- The part that four fingers pull on a one-handed clamp. It passes the pull to a steel lever inside it.
- Datum: the lever's pivot, y up, x forward, with the lever upright.
- Lever: a channel 13 mm wide, from x = 2.5 to 17.5, ending at y = -164. It has two 3 mm cross holes at (7, -110) and (7, -149.5).
- Pull: up to 450 N rearward, centred at y = -133.
- Motion: from 8° forward of upright, 19° back. The housing's floor lies 83 mm below the pivot.
- It is squeezed again and again, so no sharp edges; glue and dust about.
- 50,000 a year.

The steel lever takes the bending, so this part only has to spread the pull over the fingers and stay on. It is a shell in PA6-GF30, 22.6 mm wide with 2.2 mm walls. The front is rounded by 9 mm across and gently hollow along its length, so the hand doesn't slide off the lower end. The outer edges of the rear rim, the top and the foot are rounded by 1 mm. Left square, they would miss the call for no sharp edges, and at the foot's front they would form a corner of about 71° under the little finger.

The finger face is about 95 mm long, enough for four fingers, and its top clears the housing's floor through the swing. The shell opens to the rear, so it slides over the lever from the front and leaves the mould the same way. The mould parts along the widest line of the rounded edges, so they add no undercut.

Two 3 mm spring pins join the parts. They sit above and below the middle of the pull, so both share it. Raised pads at the holes stop about 0.4 mm short of the lever's flanks, draft included, and keep it central. One rib lies just under the lever's foot and another closes the bottom.

The part in CadQuery (millimetres):

```python
"""Trigger."""

import cadquery as cq

CORE_DRAFT = 0.6
PLAY = 0.2
HALF = 13
TRIGGER_HALF, TRIGGER_R, TRIGGER_WALL, TRIGGER_REAR, TRIGGER_FLOOR = 11.3, 9, 2.2, 0.8, -177
TRIGGER_FRONT = [(21.3, -82), (20, -116), (24, -188)]
TRIGGER = [(TRIGGER_REAR, -85.7), (TRIGGER_REAR, -179), (28, -185), (28, -88.7)]  # the top is one plane, so that its rounding runs through
RIM_R = 1  # rounds the outer edges of the rear rim, the top and the foot
RIVETS = [(7, -110), (7, -149.5)]
RIVET_D = 3
CORE_T = 2
CORE_GAP = 9
CORE_REAR = 2.5
CORE_FOOT = -164


def drafted_ribs(width, height, centres, r=0.6):
    """Ribs at centres (z, y) that narrow by the draft from the front toward the rear."""
    strips = cq.Sketch().push(centres).rect(width, height).reset().vertices().fillet(r)
    front = cq.Plane(origin=(26, 0, 0), xDir=(0, 0, 1), normal=(-1, 0, 0))
    return cq.Workplane(front).placeSketch(strips).extrude(26 - CORE_REAR - 2, taper=CORE_DRAFT)


def trigger_round(inset):
    """The trigger's front, less inset, with flanks that open toward the rear."""
    half, r = TRIGGER_HALF - inset, TRIGGER_R - inset
    path = cq.Edge.makeThreePointArc(*[cq.Vector(x, y, 0) for x, y in TRIGGER_FRONT])
    along = path.tangentAt(0)
    profile = (
        cq.Sketch()
        .polygon(
            [
                (inset, 0.3 - half),
                (35, -half - 0.3),
                (35, half + 0.3),
                (inset, half - 0.3),
                (inset, 0.3 - half),
            ]
        )
        .vertices("<X")
        .fillet(r)
    )
    plane = cq.Plane(origin=path.startPoint(), xDir=cq.Vector(along.y, -along.x, 0), normal=along)
    return cq.Workplane(plane).placeSketch(profile).sweep(path)


pad = CORE_GAP / 2 + CORE_T + PLAY + 2.5
# The floor, a rib under the core and a pad at each pin
hollow = (
    trigger_round(TRIGGER_WALL)
    .cut(drafted_ribs(24, TRIGGER_WALL, [(0, TRIGGER_FLOOR), (0, CORE_FOOT - 0.5 - TRIGGER_WALL / 2)]))
    .cut(drafted_ribs(5, 5.4, [(z, y) for _, y in RIVETS for z in (-pad, pad)]))
)

trigger = (
    trigger_round(0)
    .intersect(cq.Workplane("XY").polyline(TRIGGER).close().extrude(HALF, both=True))
    .faces("%PLANE")  # the rear, the top and the foot, still without the hollow
    .edges()
    .fillet(RIM_R)
    .cut(hollow)
    .cut(cq.Workplane("XY").pushPoints(RIVETS).circle(RIVET_D / 2).extrude(HALF, both=True))
)

result = trigger
```
